This post carries the left end of a soldering robot's bridge and leads cables to it and the heater's controller. Positions are in mm behind the post's front, heights from the base's underside.

Inner side, at the base's rail: M6 slot nuts at 14 and 81, heights 25 and 96.2; 4 mm dowels at 14 and 81, height 60.5; between them a cable opening 38 wide, 42 high.

Inner side, at the bridge (95 deep, 102 high, top at 586): M5 threads at 40 and 81, heights 492 and 578; dowels at 30, heights 502.5 and 567.5. A belt's M4 tension screw bears at 18, height 535, with 240 N. The head's end stop has an M4 thread at 7, height 505.5.

Outer side: the 5 kg controller, on M4 screws at 16.5 and 78.5, heights 258 and 458; its cables at 47.5, height 423. A press-in M4 earth stud at 47.5, height 259; a cable tie mount inside, M3 at 57.5, height 235; a side cover at the bridge, M3 at 16.5 and 78.5, heights 504 and 566.

Front: the strip that covers the bridge, 80 high, on M4 screws 16 from the inner face, heights 520 and 550. Top: a cap, on M4 screws at 6 and 89, 25.5 from the inner face.

The head pushes sideways with 120 N. Cables, some of them at 220 V, need a service opening in the inner side under a screwed hatch, M3 at 14 and 81, heights 128.5 and 293. Flux fumes; 300 yearly.

A hollow post can be column and cable duct in one. It is a 6063-T6 extrusion of 32 x 95 mm, 586 mm long, milled from both sides, drilled and tapped in its front and top, and anodised; in steel the same section would weigh 7.85 / 2.7 = 2.9 times as much.

Two webs divide it into three cells. Cables rise in the middle one, 41.5 mm wide, and the bolts to the base lie in the outer ones, away from them. The inner wall is 5 mm thick, as base, bridge and belt screw all bear on it.

The M6 bolts go in through 12 mm holes in the outer wall. They clamp the inner wall alone and can't squeeze the hollow section. Reamed holes slip over the dowels, which keep the bridge square while the bolts are tightened.

A window of 29 x 76 mm leads cables into the bridge. Another of 40 x 120 mm, above the base, lets fingers reach them once the robot is unplugged. As some carry 220 V, a screwed hatch shuts it and the post is earthed.

Two 3.4 mm holes in the front wall, 9 mm from the inner face at heights 493 and 577, serve nothing: they lie just above and below the strip, and no neighbour has a screw there. They must be left out.

The model, in CadQuery:

```python
"""Left upright, the post. x runs outward from its inner face, y forward from the middle of its depth, z up from the base's underside. The beam is the bridge."""

import cadquery as cq

PITCH = {4: 0.7}
CLEARANCE = {4: 4.5, 5: 5.5, 6: 6.6}
COUNTERBORE = {4: 8, 5: 10}
DOWEL_D = 4
DOWEL_PLAY = 0.02
BASE_Z = 66
BASE_H = 116
SIDE_FLANGE_T = 10
DECK_T = 4.76
MEMBER_H = 30
SLOT_Z = (SIDE_FLANGE_T + MEMBER_H / 2, BASE_H - DECK_T - MEMBER_H / 2)
CABLE_PORT, CABLE_PORT_R, CABLE_PORT_Z = (38, 42), 10, 60.5  # high enough for the loom to bend up into the upright
JACK_Z = 10
UPRIGHT_W, UPRIGHT_D, GANTRY_TOP = 32, 95, 652
UPRIGHT_H = GANTRY_TOP - BASE_Z
UPRIGHT_INNER, UPRIGHT_WALL, UPRIGHT_WEB, UPRIGHT_WEB_Y = 5, 4, 2.5, 22
UPRIGHT_BOLT_Y, UPRIGHT_PORT = 33.5, (25.5, 41.5)
UPRIGHT_FACE_HOLE, UPRIGHT_FACE_HOLE_AT = 3.4, (9, 42)  # over and under the strip: from the inner face, and from the beam's middle
BEAM_H = 102
BEAM_FRONT = 28
BEAM_WALL = 6
BEAM_PAD = 2
BEAM_Y = UPRIGHT_D / 2 - BEAM_FRONT
BEAM_Z = UPRIGHT_H - BEAM_H / 2
BEAM_PORT_X, BEAM_PORT_Z = 43, (-12, -53)
X_RAIL_X = 29.5
X_BUFFER_Z = 21
HATCH_Z, HATCH_WINDOW, WINDOW_R = (BASE_H + 0.5, 301), (40, 120), 6
BEAM_WINDOW_Y = (-10, 19)
BEAM_WINDOW_H = 76
UPRIGHT_KEY_HOLE = 12
UPRIGHT_EARTH_AT = (0, 259)
UPRIGHT_TIE_AT = (-10, 235)
CASE_Z = 194
CASE_SCREW_Z = (130, 330)
CASE_PORT_Z = 295
CASE_PORT_D = 20


def grid(us, vs):
    return [(u, v) for u in us for v in vs]


def pair(half, middle=0):
    return (middle - half, middle + half)


def window(size, middle, radius, depth):
    """A rounded opening from the inner face; middle is its (y, z)."""
    return cq.Workplane("YZ", origin=(0, *middle)).rect(*size).extrude(depth).edges("|X").fillet(radius)


def drill(points, d, start, end):
    """Holes along x between start and end, at (y, z) points."""
    return cq.Workplane("YZ", origin=(start, 0, 0)).pushPoints(points).circle(d / 2).extrude(end - start)


def inner_holes(points, d):
    return drill(points, d, 0, UPRIGHT_INNER)


def outer_holes(points, d):
    return drill(points, d, UPRIGHT_W - UPRIGHT_WALL, UPRIGHT_W)


def access_holes(points, d):
    """Openings for a head or a key, from the inner wall out through the outer one."""
    return drill(points, d, UPRIGHT_INNER, UPRIGHT_W + UPRIGHT_INNER)


def front_holes(points, d):
    """Holes through the front wall, at (x, z) points."""
    return cq.Workplane("XZ", origin=(0, UPRIGHT_D / 2, 0)).pushPoints(points).circle(d / 2).extrude(UPRIGHT_WALL)


UPRIGHT_BOLTS = grid(pair(UPRIGHT_BOLT_Y), SLOT_Z)
UPRIGHT_DOWELS = grid(pair(UPRIGHT_BOLT_Y), [CABLE_PORT_Z])
BEAM_SCREWS = grid([BEAM_Y + z for z in BEAM_PORT_Z], pair(BEAM_PORT_X, BEAM_Z))
BEAM_DOWELS = grid([BEAM_Y + (BEAM_PAD - BEAM_WALL) / 2], pair(X_RAIL_X + 3, BEAM_Z))
STRIP_SCREWS = grid([UPRIGHT_W / 2], pair(15, BEAM_Z))
UPRIGHT_FACE_HOLES = grid([UPRIGHT_FACE_HOLE_AT[0]], pair(UPRIGHT_FACE_HOLE_AT[1], BEAM_Z))
UPRIGHT_CAP_SCREWS = grid([UPRIGHT_PORT[0]], pair(UPRIGHT_PORT[1]))
SIDE_COVER_SCREWS = grid(pair(31), pair(31, BEAM_Z))
CABLE_HATCH_SCREWS = grid(pair(UPRIGHT_BOLT_Y), (HATCH_Z[0] + 12, HATCH_Z[1] - 8))
CASE_SCREWS = grid(pair(31), [CASE_Z - BASE_Z + z for z in CASE_SCREW_Z])
CASE_PORT = (0, CASE_Z - BASE_Z + CASE_PORT_Z)
X_STOP_SEAT = (BEAM_Y + X_BUFFER_Z, BEAM_Z - X_RAIL_X)
JACK = (BEAM_Y + JACK_Z, BEAM_Z)

# The extrusion: a tube with two webs, two screw ports and a groove outside each web
webs = (
    cq.Workplane()
    .pushPoints(grid([UPRIGHT_W / 2], pair(UPRIGHT_WEB_Y)))
    .rect(UPRIGHT_W, UPRIGHT_WEB)
    .extrude(UPRIGHT_H)
)
bosses = cq.Workplane().pushPoints(UPRIGHT_CAP_SCREWS).circle(8 / 2).extrude(UPRIGHT_H)
cavity = (
    cq.Workplane(origin=(UPRIGHT_INNER, 0, 0))
    .box(
        UPRIGHT_W - UPRIGHT_INNER - UPRIGHT_WALL,
        UPRIGHT_D - 2 * UPRIGHT_WALL,
        UPRIGHT_H,
        centered=(False, True, False),
    )
    .edges("|Z")
    .fillet(1)
    .cut(webs)
    .cut(bosses)
)
grooves = (
    cq.Workplane()
    .pushPoints(grid([UPRIGHT_W], pair(UPRIGHT_WEB_Y)))
    .rect(2 * 1.2, 2 * 3)
    .extrude(UPRIGHT_H)
    .edges("|Z")
    .fillet(0.5)
)
bores = cq.Workplane().pushPoints(UPRIGHT_CAP_SCREWS).circle((4 - PITCH[4]) / 2).extrude(UPRIGHT_H)
part = (
    cq.Workplane()
    .box(UPRIGHT_W, UPRIGHT_D, UPRIGHT_H, centered=(False, True, False))
    .edges("|Z")
    .fillet(1)
    .cut(cavity)
    .cut(grooves)
    .cut(bores)
)

# Windows
beam_window = (BEAM_WINDOW_Y[1] - BEAM_WINDOW_Y[0], BEAM_WINDOW_H)
part = (
    part.cut(window(CABLE_PORT, (0, CABLE_PORT_Z), CABLE_PORT_R, UPRIGHT_INNER))
    .cut(window(beam_window, (-sum(BEAM_WINDOW_Y) / 2, BEAM_Z), WINDOW_R, UPRIGHT_W))  # cables into the beam
    .cut(window(HATCH_WINDOW, (0, sum(HATCH_Z) / 2), WINDOW_R, UPRIGHT_INNER))
)

# Holes; through threads are drawn at their major diameter
part = (
    part.cut(inner_holes(UPRIGHT_BOLTS, CLEARANCE[6]))
    .cut(access_holes(UPRIGHT_BOLTS, UPRIGHT_KEY_HOLE))
    .cut(inner_holes(BEAM_SCREWS, CLEARANCE[5]))
    .cut(access_holes(BEAM_SCREWS, COUNTERBORE[5]))
    .cut(inner_holes(BEAM_DOWELS + UPRIGHT_DOWELS, DOWEL_D + DOWEL_PLAY))
    .cut(outer_holes(BEAM_DOWELS, CLEARANCE[5]))  # for the drift
    .cut(front_holes(STRIP_SCREWS, 4))
    .cut(front_holes(UPRIGHT_FACE_HOLES, UPRIGHT_FACE_HOLE))
    .cut(inner_holes([X_STOP_SEAT], 4))
    .cut(cq.Workplane(origin=(0, 0, UPRIGHT_H)).pushPoints(UPRIGHT_CAP_SCREWS).circle(4 / 2).extrude(-10))
    .cut(outer_holes(SIDE_COVER_SCREWS, 3))
    .cut(inner_holes([JACK], CLEARANCE[4]))
    .cut(access_holes([JACK], COUNTERBORE[4]))
    .cut(inner_holes(CABLE_HATCH_SCREWS, 3))
    .cut(outer_holes(CASE_SCREWS, 4))
    .cut(outer_holes([CASE_PORT], CASE_PORT_D + 5))
    .cut(outer_holes([UPRIGHT_EARTH_AT], 4))
    .cut(outer_holes([UPRIGHT_TIE_AT], 3))
)

result = part
```
